We need the bottom deck of a cargo quadcopter's body, 200 a year, used outdoors and lifted by its edge. From its centre, x left and y rearward, M3 fasteners pass it at radii 80 and 131 on the four diagonals, 18 mm either side (arm clamps); at x ±100.6 and ±110.6 with y ±50.5 and ±61.5 (legs); at (±38, ±136), (±105, ±38), (82.5, ±20), (±24, 95), (±19, −122), (±19, −144), (±55.2, 0) and (0, ±55.2); and M4 at (±18.5, 143). Cable grommets need a 22 mm hole at (0, −83) and 14 mm holes at (±44, 96). A cover with a 232 x 302 mm foot, its corners cut where |x| + |y| = 201, ends flush with the deck. A second deck, 2 mm thick, lies 46 mm above, tied to this one by the clamps; each arm bends the pair upward with 41 N m.

All the interfaces lie in one plane, so this is a flat sheet of 6061-T6, laser-cut and anodised. The clamps make the two decks work together. With 2 mm sheet their mid-planes are 48 mm apart, so 41 N m becomes 41 / 0.048 = 850 N of tension in this one. Across a strip 42 mm wide, less two 3.4 mm holes, that is 850 / 70 = 12 MPa. Thickness is therefore not set by strength in the plane.

M3 holes are 3.4 mm and M4 holes 4.5 mm, which gives the many neighbours room to line up. The tightest ones, at the legs, still keep 3.7 mm of metal to the edge. The outline follows the cover's foot with 10 mm corner radii. Because people carry the aircraft by this rim, it gets a 0.3 mm chamfer on both faces, milled after cutting.

CAD program (CadQuery, mm):

```python
"""Lower plate."""

import math
import cadquery as cq

CLEAR = {2: 2.4, 2.5: 2.9, 3: 3.4, 4: 4.5, 5: 5.5}
SHEET, RIM_BREAK = 2, 0.3  # the plates' thickness; the chamfer round the lower plate, where hands carry the aircraft
ARM_ANGLES = (-135, -45, 45, 135)
DECK_Z = 379
BELLY_Z = DECK_Z - SHEET
BODY_X, BODY_Y, BODY_CORNER, BODY_R = 116, 151, 201, 10  # half width, half length, x + y along a corner face, corner radius
LEAD_HOLE_D = 14
CLAMP_RS = (80, 131)
CLAMP_BOLT_Y = 18
STANDOFF_AT = (38, 136)
POST_X = 105
POST_Y = 38
GROMMET_Y, GROMMET_HOLE, REAR_LEAD_AT = -83, 22, (44, 96)
CLIP_AT = (6.5, 143)
CLIP_REACH = 12
SKID_X = 248
SLEEVE_D = 40
SKID_Z = SLEEVE_D / 2
SPLAY = 22
STRUT_Y = 56
LEG_TOP_Z = BELLY_Z - SHEET
LEG_L = (LEG_TOP_Z - SKID_Z) / math.cos(math.radians(SPLAY))
LEG_TOP_X = SKID_X - LEG_L * math.sin(math.radians(SPLAY))
LEG_SCREWS = ((-4, 5.5), (-4, -5.5), (6, 5.5), (6, -5.5))
CAMERA_AT = (0, -133, 329)
CAMERA_SCREWS = (38, 22)
BOARD_SCREW = 39
RADIO_X = 82.5
RADIO_SCREW_Y = 20
FUSE_Y = 95
FUSE_SCREW_X = 24
SIDES = (1, -1)


def corners(x, y):
    return [(x, y), (-x, y), (-x, -y), (x, -y)]


def circle_of(radius, count, start=0):
    return [(radius * math.cos(math.radians(start + 360 * k / count)), radius * math.sin(math.radians(start + 360 * k / count))) for k in range(count)]


def body_outline():
    x, y, c = BODY_X, BODY_Y, BODY_CORNER
    half = [(c - y, -y), (x, x - c), (x, c - x), (c - y, y)]
    return half + [(-u, -v) for u, v in half]


def clamp_screws(across):
    places = []
    for a in ARM_ANGLES:
        cos, sin = math.cos(math.radians(a)), math.sin(math.radians(a))
        places += [(r * cos - s * across * sin, r * sin + s * across * cos) for r in CLAMP_RS for s in SIDES]
    return places


def leg_screws():
    return [(side * (LEG_TOP_X + x), side * (end * STRUT_Y + y)) for side in SIDES for end in SIDES for x, y in LEG_SCREWS]


def board_screws():
    return circle_of(BOARD_SCREW * math.sqrt(2), 4)


def camera_screws():
    return [(x, CAMERA_AT[1] + y) for x, y in corners(CAMERA_SCREWS[0] / 2, CAMERA_SCREWS[1] / 2)]


def radio_screws():
    return [(RADIO_X, s * RADIO_SCREW_Y) for s in SIDES]


def mirrored(x, y):
    return [(x, y), (-x, y)]


def clip_screws():
    return mirrored(CLIP_AT[0] + CLIP_REACH, CLIP_AT[1])


result = (
    cq.Workplane("XY")
    .polyline(body_outline())
    .close()
    .extrude(SHEET)
    .edges("|Z")
    .fillet(BODY_R)
    .faces("|Z")
    .edges()
    .chamfer(RIM_BREAK)
    .faces(">Z")
    .workplane(origin=(0, 0, 0))
    .pushPoints(clamp_screws(CLAMP_BOLT_Y) + leg_screws() + board_screws() + camera_screws() + corners(*STANDOFF_AT) + corners(POST_X, POST_Y))
    .hole(CLEAR[3])
    .pushPoints(radio_screws() + mirrored(FUSE_SCREW_X, FUSE_Y))
    .hole(CLEAR[3])
    .pushPoints([(0, GROMMET_Y)])
    .hole(GROMMET_HOLE)
    .pushPoints(mirrored(*REAR_LEAD_AT))
    .hole(LEAD_HOLE_D)
    .pushPoints(clip_screws())
    .hole(CLEAR[4])
)
```
